The gear chamber in a robot's turret is greased from outside through two 8 mm holes. We need a small piece that covers both and carries a grease nipple on each. One lets new grease in; the other, with its nipple taken out, lets the old grease leave.

Datum is the middle of a flat machined pad, 74 × 30. The grease holes are at ±11 along its length, and M6 threads, 12 deep, at ±26. The nipples have M6 threads 5.5 long and a 7 mm hexagon. Grease must not creep out along the pad under a hand gun's pressure. We'll need 200 a year.

Two sealed passages and two nipple threads fit in one plain block of 70 × 26 × 10, which stays 2 mm inside the pad all round.

Each grease hole gets its own O-ring, 9 mm bore and 3 mm cord, in a round recess of 15 mm. The recess is 2.3 deep, so the cord is squeezed by 0.7 mm. Plain round recesses are quicker to mill than ring grooves, and the ring's outside fills them. There are 7 mm of metal between the two.

The nipple threads run right through into the recesses. That leaves 7.7 mm of thread for a nipple that needs 5.5. Two M6 screws pass through at ±26, just outside the seals.

Aluminium 6061-T6 is strong enough for this and mills fast from bar. Everything but the recesses is cut from the top.

The model, in build123d:

```python
"""Grease block."""

import math
from typing import NamedTuple
from build123d import *

CAP_SCREW = {  # ISO 4762: pitch, head, hexagon, clearance hole, counterbore
    3: (0.5, 5.5, 2.5, 3.4, 6.5), 4: (0.7, 7, 3, 4.5, 8), 5: (0.8, 8.5, 4, 5.5, 10), 6: (1, 10, 5, 6.6, 11),
    8: (1.25, 13, 6, 9, 15), 10: (1.5, 16, 8, 11, 17.5), 12: (1.75, 18, 10, 13.5, 20), 16: (2, 24, 14, 17.5, 26),
}


class Holes(NamedTuple):
    """Like holes in one face, whose z points out of the metal."""
    face: Plane
    spots: list
    d: float
    depth: float
    pitch: float = 0  # tapped, if it has one
    pilot: float = 0  # how much deeper the tap drill goes
    sink_d: float = 0
    sink: float = 0
    reamed: bool = False


class Seat(NamedTuple):
    """A round, flat-bottomed cut about the origin of its face; with an island it is a ring groove."""
    face: Plane
    d: float
    depth: float
    lead: float = 0  # lead-in chamfer
    island: float = 0


def tapped(face, spots, size, depth, through=False, pitch=None):
    pitch = pitch or CAP_SCREW[size][0]
    return Holes(face, spots, size, depth, pitch, 0 if through else 3 * pitch)


def passing(face, spots, size, depth, sink=0):
    return Holes(face, spots, CAP_SCREW[size][3], depth, sink_d=CAP_SCREW[size][4] if sink else 0, sink=sink)


def polar(radius, angle):
    return radius * math.cos(math.radians(angle)), radius * math.sin(math.radians(angle))


def corners(along, across, x=0, y=0):
    return [(x + i * along / 2, y + j * across / 2) for i, j in ((1, 1), (-1, 1), (-1, -1), (1, -1))]


def above(z, x=0, y=0):
    return Plane((x, y, z), (1, 0, 0), (0, 0, 1))


def below(z, x=0, y=0):
    return Plane((x, y, z), (1, 0, 0), (0, 0, -1))


O_CORD = 3
O_DEPTH = 2.3
CHAMBER_R = 134
GREASE_ANGLE = 191
GREASE_UP = 301
GREASE_OUT = 199
GREASE_FACE = Plane((*polar(GREASE_OUT, GREASE_ANGLE), GREASE_UP), (*polar(1, GREASE_ANGLE + 90), 0), (*polar(1, GREASE_ANGLE), 0))
GREASE_THREADS = tapped(GREASE_FACE, [(-26, 0), (26, 0)], 6, 12)
GREASE_WAYS = Holes(GREASE_FACE, [(-11, 0), (11, 0)], 8, GREASE_OUT - CHAMBER_R + 2)
GREASE_BLOCK = (70, 26, 10)
GREASE_HOLES = passing(above(GREASE_BLOCK[2]), GREASE_THREADS.spots, 6, GREASE_BLOCK[2])
GREASE_RING = 9
GREASE_RECESSES = [Seat(below(0, x, y), GREASE_RING + 2 * O_CORD, O_DEPTH) for x, y in GREASE_WAYS.spots]
NIPPLE_THREADS = tapped(above(GREASE_BLOCK[2]), GREASE_WAYS.spots, 6, GREASE_BLOCK[2], True)


def spun(profile, face=Plane.XY, rounds=()):
    """A solid of revolution about the face's z from (radius, z) corners; rounds gives (corner, radius)."""
    with BuildPart() as solid:
        with BuildSketch(Plane(face.origin, face.x_dir, -face.y_dir)) as half:
            outline(profile, rounds)
        revolve(axis=Axis(face.origin, face.z_dir))
    return solid.part


def outline(points, rounds=()):
    """Adds a polygon to the sketch in hand, with the listed corners rounded."""
    shape = Face(Wire.make_polygon([(x, y, 0) for x, y in points]))
    for k, radius in rounds:
        shape = shape.fillet_2d(radius, [shape.vertices().sort_by_distance((*points[k], 0))[0]])
    add(shape)


def drill(*sets):
    """Cuts holes in the piece in hand. A thread is drawn at its major diameter, with the tap drill's hole below it."""
    for h in sets:
        mouth = [(h.sink_d / 2, 1), (h.sink_d / 2, -h.sink), (h.d / 2, -h.sink)] if h.sink else [(h.d / 2, 1)]
        pilot = [((h.d - h.pitch) / 2, -h.depth), ((h.d - h.pitch) / 2, -h.depth - h.pilot)] if h.pilot else []
        cutter = spun([(0, 1), *mouth, (h.d / 2, -h.depth), *pilot, (0, -h.depth - h.pilot)])
        add([h.face.location * Pos(x, y) * cutter for x, y in h.spots], mode=Mode.SUBTRACT)


def bore(*seats):
    """Cuts seats and grooves in the piece in hand."""
    for s in seats:
        mouth = [(s.d / 2 + s.lead, 0), (s.d / 2, -s.lead)] if s.lead else [(s.d / 2, 0)]
        add(spun([(s.island / 2, 0), *mouth, (s.d / 2, -s.depth), (s.island / 2, -s.depth)], s.face), mode=Mode.SUBTRACT)


def rounded_outline(points):
    outline([(x, y) for x, y, _ in points], [(k, r) for k, (_, _, r) in enumerate(points)])


def oblong_corners(long, wide, radius, x=0, y=0):
    return [(u, v, radius) for u, v in corners(long, wide, x, y)]


GREASE_OUTLINE = oblong_corners(*GREASE_BLOCK[:2], 3)

with BuildPart() as block:
    with BuildSketch():
        rounded_outline(GREASE_OUTLINE)
    extrude(amount=GREASE_BLOCK[2])
    drill(GREASE_HOLES, NIPPLE_THREADS)
    bore(*GREASE_RECESSES)

result = block.part
```
